A counterbalance cylinder swings between two cast iron lugs on a robot's column, on one pin each side; design that pin. Measured inward from a lug's outer face, which is flat for 100 mm across and may be tapped, the lug has a reamed 35 mm bore 52 mm long. Then come a 2 mm gap and a blind 35 mm bearing bore in the cylinder, whose bottom is at 70 mm. The cylinder pulls with up to 31.6 kN, shared by both pins, and turns slowly through a limited angle. The pin goes in from outside with the cylinder in place and must neither turn nor creep out. 40 a year are needed.

Each pin takes 15.8 kN. Only the last 16 mm or so lie in the cylinder, so the load acts about 9.9 mm beyond the lug: 156 Nm on a 35 mm shank, or 37 MPa. Pressure in the bearing is about 30 MPa. I turn the pin from 42CrMo4 bar and blacken it.

The shank is 34.96 mm, so it slides into both bores by hand. It is 69.8 mm long, which uses the blind bore to within 0.2 mm of its bottom. A head of 72 mm, 8 mm thick, stops on the lug's face. Three M6 screws on a 56 mm circle go through it into the lug, so the pin can't rotate or work its way out, and comes off from outside for service. Before its screws are loosened, the arm must be propped and the cylinder's pressure let off: charged, it pulls with at least 12.6 kN in every pose, 6.3 kN on each pin.

The model, in build123d:

```python
"""Trunnion pin."""

import math
from typing import NamedTuple
from build123d import *

EDGE_BREAK = 0.3
STOCK = 3  # on the machined faces of castings
PITCH = {3: 0.5, 4: 0.7, 5: 0.8, 6: 1, 8: 1.25, 10: 1.5, 12: 1.75, 16: 2, 20: 1.5, 24: 3}  # M20 is the fine thread of cable glands
CLEARANCE = {3: 3.4, 4: 4.5, 5: 5.5, 6: 6.6, 8: 9, 10: 11, 12: 13.5, 16: 17.5, 24: 26}
CAP_HEAD = {3: (5.5, 2.5), 4: (7, 3), 5: (8.5, 4), 6: (10, 5), 8: (13, 6), 10: (16, 8), 12: (18, 10), 16: (24, 14)}  # ISO 4762: across, key
HERE = Location()


class Bore(NamedTuple):
    """A drilled hole from `at` toward its -z; `thread` is the tapped depth, `sink` a countersink's diameter."""

    at: Location
    d: float
    depth: float
    thread: float = 0
    reamed: bool = False
    sink: float = 0
    blind: bool = False


class Seat(NamedTuple):
    """A milled flat ring with its floor at `at`; what stands on it, up to `high`, is cut away. With `fit`, its wall is H7."""

    at: Location
    inner: float
    outer: float
    high: float = STOCK
    fit: bool = False


class Bolts(NamedTuple):
    """Screws whose heads bear at `heads`; they pass `grip` of work before their thread takes hold."""

    size: int
    length: int
    grip: float
    heads: list
    sunk: float = 0
    kind: str = "ISO4762"

    def through(self, start=0.0, end=None):
        sink = 2.24 * self.size if self.kind == "ISO10642" else 0
        return [Bore(at * Pos(0, 0, -start), CLEARANCE[self.size], (end or self.grip) - start, sink=sink) for at in self.heads]

    def tapped(self, wall=0.0):
        """Blind threads, or threads right through a wall of that thickness."""
        deep, pitch = self.length - self.grip, PITCH[self.size]
        thread, depth = (wall, wall) if wall else (math.ceil(deep + 1.5 * pitch), math.ceil(deep + 4 * pitch))
        return [Bore(at * Pos(0, 0, -self.grip), self.size, depth, thread, blind=not wall) for at in self.heads]

    def counterbores(self):
        return [Seat(at, 0, math.ceil(CAP_HEAD[self.size][0] + 1.5), self.sunk) for at in self.heads]

    def in_tube(self):
        """A hole for the head and the key in a tube's outer wall, its rim broken, and one for the shank in the wall that it bears on."""
        way_in = CAP_HEAD[self.size][0] + 3
        return [Bore(at * Pos(0, 0, self.sunk), way_in, self.grip, sink=way_in + 2 * EDGE_BREAK) for at in self.heads] + self.through()

    def moved(self, place):
        return self._replace(heads=[place * at for at in self.heads])


def circle(count, diameter, z=0.0, start=0.0):
    return [Rot(0, 0, start + 360 * k / count) * Pos(diameter / 2, 0, z) for k in range(count)]


def outline(points):
    """A face through corners (x, y), or (x, y, radius) where one is rounded."""
    turn = sum(a[0] * b[1] - b[0] * a[1] for a, b in zip(points, [*points[1:], points[0]]))
    face = Face(Wire.make_polygon([p[:2] for p in (points if turn > 0 else points[::-1])]))
    for x, y, radius in (p for p in points if len(p) > 2):
        face = face.fillet_2d(radius, [face.vertices().sort_by_distance((x, y, 0))[0]])
    return face


def round_body(profile, at=HERE):
    """A profile of (radius, height) corners, revolved about z of `at`."""
    return at * Solid.revolve(Plane.XZ * outline(profile), 360, Axis.Z)


def turned(profile, at=HERE, mode=Mode.ADD):
    add(round_body(profile, at), mode=mode)


def ring(bore, outside, z0, z1, at=HERE, mode=Mode.ADD):
    turned([(bore / 2, z0), (outside / 2, z0), (outside / 2, z1), (bore / 2, z1)], at, mode)


def drill(holes):
    """Threads are drawn at their major diameter; blind holes end in the drill's point."""
    tools = []
    for hole in holes:
        r = hole.d / 2
        core = r - PITCH[hole.d] / 2 if hole.thread and hole.blind else r
        mouth = [(0, 0.5), (hole.sink / 2 + 0.5, 0.5), (r, r - hole.sink / 2)] if hole.sink else [(0, 0.5), (r, 0.5)]
        step = [(r, -hole.thread), (core, -hole.thread)] if core < r else []
        end = [(core, -hole.depth), (0, -hole.depth - 0.6 * core)] if hole.blind else [(r, -hole.depth - 0.5), (0, -hole.depth - 0.5)]
        tools.append(round_body(mouth + step + end, hole.at))
    if tools:
        add(tools, mode=Mode.SUBTRACT)


def machine(seats):
    for seat in seats:
        ring(seat.inner, seat.outer, 0, seat.high + 0.5, seat.at, Mode.SUBTRACT)


TRUNNION_SCREWS = Bolts(6, 20, 8, circle(3, 56, 8, 90))
TRUNNION_PIN_PROFILE = [(0, -69.8), (16.5, -69.8), (17.48, -68.8), (17.48, 0), (36, 0), (36, 7), (35, 8), (0, 8)]
TRUNNION_PIN_HOLES = TRUNNION_SCREWS.through()
profile = TRUNNION_PIN_PROFILE
holes = TRUNNION_PIN_HOLES
seats = ()

with BuildPart() as part:
    turned(profile)
    machine(seats)
    drill(holes)

result = part.part
```
